In the back of the arm's turret sit the pump and valves, and a mechanic has to get at them. Close the opening in the turret's steel back plate.

Heights are from the floor, widths from the middle line. The opening is a tapered one, ±112 mm wide at 570 mm and ±75 mm at 842 mm. The plate around it has six M5 threads, at ±120 mm (590), ±104 mm (712) and ±88 mm (834). The plate's own edges taper too, from ±142 mm at 556 mm to ±90 mm at 942 mm, and nothing may stick out past them, because the turret turns close to the aerial.

No load beyond knocks and spray. The valve electronics have their own sealed box, so this needn't be airtight. One per robot, 12 a year.

Nothing here needs a hinge or a frame, so the door is a flat plate that lifts off after six screws. It is 3 mm 5052 aluminium, laser-cut: light to hold in one hand while the last screw comes out, and stiff enough between screws 120 to 240 mm apart.

It tapers with the back plate, from 276 mm wide at 560 mm to 197 mm at 856 mm, so it stays inside the plate's edges. It laps the opening by 10 mm at the bottom, 14 mm at the top and about 25 mm at the sides. That sheds spray without a gasket and leaves metal round the 5.5 mm screw holes. The corners have a 6 mm radius, kind to hands and paint.

The model, in CadQuery:

```python
"""Pedestal door."""

import math
import cadquery as cq

T3 = 3.04
T6 = 6.35
CLEAR = {3: 3.4, 4: 4.5, 5: 5.5, 6: 6.6, 8: 9, 10: 11, 12: 13.5}
PED_W = 284
BAND_Z = 556
PED_TOP = 950
DOOR_SCREWS = [(s * y, z) for y, z in ((120, 590), (104, 712), (88, 834)) for s in (-1, 1)]
LINK_W = 156
BUSH = (38, 20, 46, 4)
PIVOT_SHIM = (42, 1)
FORK_IN = LINK_W / 2 + PIVOT_SHIM[1] + BUSH[3] + 0.1  # half the room between the pedestal's sides at PED_TOP
SIDE_LEAN = math.degrees(math.atan2(PED_W / 2 - T6 - FORK_IN, PED_TOP - BAND_Z))


def tan(angle):
    return math.tan(math.radians(angle))


def mirrored(half):
    """Corners on the +x side, and their twins."""
    return half + [(-x, y) for x, y in half[::-1]]


def pedestal_half(z):
    """Half the room between the pedestal's leaning sides."""
    return PED_W / 2 - T6 - (z - BAND_Z) * tan(SIDE_LEAN)


door = (
    cq.Workplane("XY")
    .polyline(mirrored([(pedestal_half(z) + 3, z) for z in (560, 856)]))
    .close()
    .extrude(T3)
    .edges("|Z")
    .fillet(6)
    .faces(">Z")
    .workplane(origin=(0, 0, 0))
    .pushPoints(DOOR_SCREWS)
    .hole(CLEAR[5])
)

result = door
```
